- Floor of a benchtop slide stainer, on rubber feet. It carries the works and closes the housing below.
- Datum: turret axis at the bench, x right, y rear. Floor top: z 24 mm.
- Housing inside: x -344.7 to 383.7, y -362.7 to 314.7, front-left corner radius 338.7, rear bulge radius 339.7. Its threaded blocks: (374, -280), (-335, 115), (-170, -309).
- Turret: M4 pillars, radius 91, at 45° and every 90°. Basin bumpers: (±130, 213), (±160, -169).
- Rear panels, leaning 3°: M4 at x ±152 and ±230, y 312, z 35. Filter holder: M3 studs at x 277 and 317, y 316, z 47; there the housing's wall has a notch, open below, from x 261 to 333.
- Supply: 84 x 46 holes about (-274, 222), turned 51°. Controller: 64 x 122 about (340, -140). Mains earth: M4 stud at (-185, 275).
- Belt screws about (73, 0) are tightened from below, through an opening that a hatch closes; its M4 screws: (53, 40), (93, -30). Valves above (192, 281) may leak; a splash wall stands at 97°.
- Other parts weigh 15 kg; the limit is 25 kg. 150 a year.

Weight decides the material. About 0.47 m² of 4 mm aluminium weighs 5 kg; steel of that thickness would weigh almost 15 kg and take the machine past 25 kg.

- The plate is laser-cut and three flanges are bent up, so floor and rear supports are one piece. 5052-H32 takes the 5 mm inside radius.
- The flanges lean 3° with the rear wall, so panels and filter holder lie flat on them. Slots 4 mm wide beside each flange free its bend. The four M4 holes in the panel flanges begin only 3 mm above the bend, which would pull them out of round, so they are drilled and tapped after bending.
- At 4 mm thick, an M4 thread has 4 / 0.7 = 5.7 turns, so feet, panels and splash wall screw straight into the plate.
- The outline stays 2 mm inside the housing, which can then be lowered over it.
- Four 8 mm holes under the valves let a leak run out on the wet side of the splash wall.
- A 52 x 56 mm opening gives a key access to the belt screws.
- Pairs of 5.5 mm holes take cable ties.

The part in build123d (millimetres):

```python
"""Chassis."""

import math
from build123d import *

CUT = Mode.SUBTRACT
CLEAR = {2.5: 2.7, 3: 3.4, 4: 4.5, 5: 5.5, 6: 6.6}  # clearance holes


def tan(degrees):
    return math.tan(math.radians(degrees))


def polar(r, degrees, *z):
    return (r * math.cos(math.radians(degrees)), r * math.sin(math.radians(degrees)), *z)


def grid(dx, dy, x=0, y=0):
    return [(x + i * dx / 2, y + j * dy / 2) for i in (-1, 1) for j in (-1, 1)]


WALL = 4
DRAFT = 3
LEFT, RIGHT, FRONT, BACK = -350, 389, -368, 320  # the walls, carried down to the bench
CORNERS = {(LEFT, FRONT): 344, (RIGHT, FRONT): 33, (RIGHT, BACK): 48, (LEFT, BACK): 48}
BULGE_R = 345
REAR = Pos(0, BACK, 0) * Rot(0, 0, 180) * Rot(90 - DRAFT, 0, 0)  # on the rear wall: x across, y up, z out
PILLARS = [polar(91, 45 + 90 * k) for k in range(4)]
FOOT_H, CHASSIS_T, CHASSIS_BEND, CHASSIS_GAP, FLANGE_ROOT = 20, 4, 5, 2, 295
FLOOR_Z = FOOT_H + CHASSIS_T
FEET = [(335, -310), (335, 255), (-305, 110), (-215, -225), (-40, 0), (-75, 305)]
SPLASH_AT = Rot(0, 0, 97) * Pos(0, 0, FLOOR_Z)
SPLASH_SCREWS = [(310, 10), (329, 10)]
WEEPS, WEEP_D = [(x, 281) for x in (150, 180, 210, 240)], 8
BLOCK, NOSE_R = (20, 20, 16), CORNERS[LEFT, FRONT]
BLOCKS = [wall * Pos(-WALL - FLOOR_Z * tan(DRAFT) - glue - BLOCK[0] / 2, 0, FLOOR_Z) for wall, glue in (
    (Pos(RIGHT, -280), 0.05), (Pos(LEFT, 115) * Rot(0, 0, 180), 0.05), (Pos(LEFT + NOSE_R, FRONT + NOSE_R) * Rot(0, 0, -120) * Pos(NOSE_R, 0), 0.15))]
WIRE_WAY = -25
SUPPLY, SUPPLY_HOLES = Pos(*polar(352, 141, FLOOR_Z)) * Rot(0, 0, 51), grid(84, 46)
BOARD = (72, 130)
BOARD_AT, BOARD_HOLES = Pos(340, -140, FLOOR_Z), grid(BOARD[0] - 8, BOARD[1] - 8)
EARTH, TIE_D = (-185, 275), 5.5
TIES = {"hub": (40, WIRE_WAY), "core": (120, WIRE_WAY), "floor": (218, WIRE_WAY), "mouth": (316, WIRE_WAY), "lead0": (312, 135), "lead1": (312, 149), "sump": (328, 54),
        **{f"left{k}": (322, 170 + 23 * k) for k in range(7)}, **{f"right{k}": (325 + 10 * k, 3 + 15 * k) for k in range(3)}}
PANEL_T = 2
PANEL_X = 192
FOOT_SCREWS = [(152, 35), (230, 35)]
HOLDER_X = -297
HOLDER_Y = 33
HOLDER_SCREWS = [(-20, 14), (20, 14)]
FLANGE_OUT, HOLDER_OUT = -WALL - PANEL_T, -1.5
FLANGES = [(PANEL_X, 92, 42, FLANGE_OUT), (-PANEL_X, 92, 42, FLANGE_OUT), (HOLDER_X, 60, 54, HOLDER_OUT)]  # middle, width, top, face
CENTRES = 72.9
HATCH_AT = Pos(CENTRES, 5, FOOT_H)
HATCH = (52, 56)
HATCH_SCREWS = [(-20, 35), (20, -35)]


def holes(points, d):
    """Round holes in the sketch that is being drawn."""
    with Locations(*points):
        Circle(d / 2, mode=CUT)


def strip(points, t, r):
    """The section of sheet t thick along a middle line, bent to the inside radius r."""
    with BuildSketch() as s:
        with BuildLine():
            FilletPolyline(*points, radius=r + t / 2)
        trace(line_width=t)
    return s.sketch


def rounded(*corners):
    """An outline from corners (x, y) or (x, y, radius)."""
    with BuildSketch() as s:
        Polygon(*[c[:2] for c in corners], align=None)
        for x, y, r in (c for c in corners if len(c) > 2):
            fillet(s.vertices().sort_by_distance((x, y, 0))[0], r)
    return s.sketch


def plan(inset):
    with BuildSketch() as s:
        Circle(BULGE_R - inset)
        split(bisect_by=Plane.XZ.offset(40 - BACK), keep=Keep.BOTTOM)
        add(rounded(*[(x - math.copysign(inset, x), y - math.copysign(inset, y), r - inset) for (x, y), r in CORNERS.items()]))
        fillet(s.vertices().sort_by_distance((0, BACK, 0))[:2], 10 + inset)
    return s.sketch


def on(place, points):
    """Points of a placed piece, seen from above."""
    return [tuple((place * Pos(*point)).position)[:2] for point in points]


def tie_place(name):
    r, angle = TIES[name]
    return Rot(0, 0, angle) * Pos(r, 0, 0) * Rot(0, 0, 0 if angle == WIRE_WAY else 90)


CHASSIS_TAPS = [EARTH, *FEET, *on(HATCH_AT, HATCH_SCREWS), *on(SPLASH_AT, SPLASH_SCREWS)]
FLANGE_TAPS = [REAR * Pos(side * x, y, FLANGE_OUT) for side in (1, -1) for x, y in FOOT_SCREWS]
FLANGE_HOLES = [REAR * Pos(HOLDER_X + x, HOLDER_Y + y, HOLDER_OUT) for x, y in HOLDER_SCREWS]

middle = FOOT_H + CHASSIS_T / 2
with BuildPart() as p:
    with BuildSketch(Plane.XY.offset(FOOT_H)):
        add(plan(WALL + CHASSIS_GAP + FLOOR_Z * tan(DRAFT)))
        for x, width, *_ in FLANGES:
            with Locations((-x, FLANGE_ROOT)):
                Rectangle(width + 2 * CHASSIS_T, 40, align=(Align.CENTER, Align.MIN), mode=CUT)
        with Locations(*on(HATCH_AT, [(0, 0)])):
            RectangleRounded(*HATCH, 8, mode=CUT)
        holes(CHASSIS_TAPS, 4)
        holes(WEEPS, WEEP_D)
        holes(PILLARS + [tuple(b.position)[:2] for b in BLOCKS], CLEAR[4])
        holes(on(SUPPLY, SUPPLY_HOLES), CLEAR[3])
        holes(on(BOARD_AT, BOARD_HOLES), 3)
        for name in TIES:
            holes(on(tie_place(name), [(0, -5), (0, 5)]), TIE_D)
    extrude(amount=CHASSIS_T)
    for x, width, height, face in FLANGES:
        tip = (REAR * Pos(0, height, face - CHASSIS_T / 2)).position
        with BuildSketch(Plane.YZ.offset(-x)):
            add(strip([(FLANGE_ROOT, middle), (tip.Y + (tip.Z - middle) * tan(DRAFT), middle), (tip.Y, tip.Z)], CHASSIS_T, CHASSIS_BEND))
        extrude(amount=width / 2, both=True)
    for places, d in ((FLANGE_TAPS, 4), (FLANGE_HOLES, CLEAR[3])):
        with Locations(*places):
            Hole(d / 2, CHASSIS_T + 1)

result = p.part
```
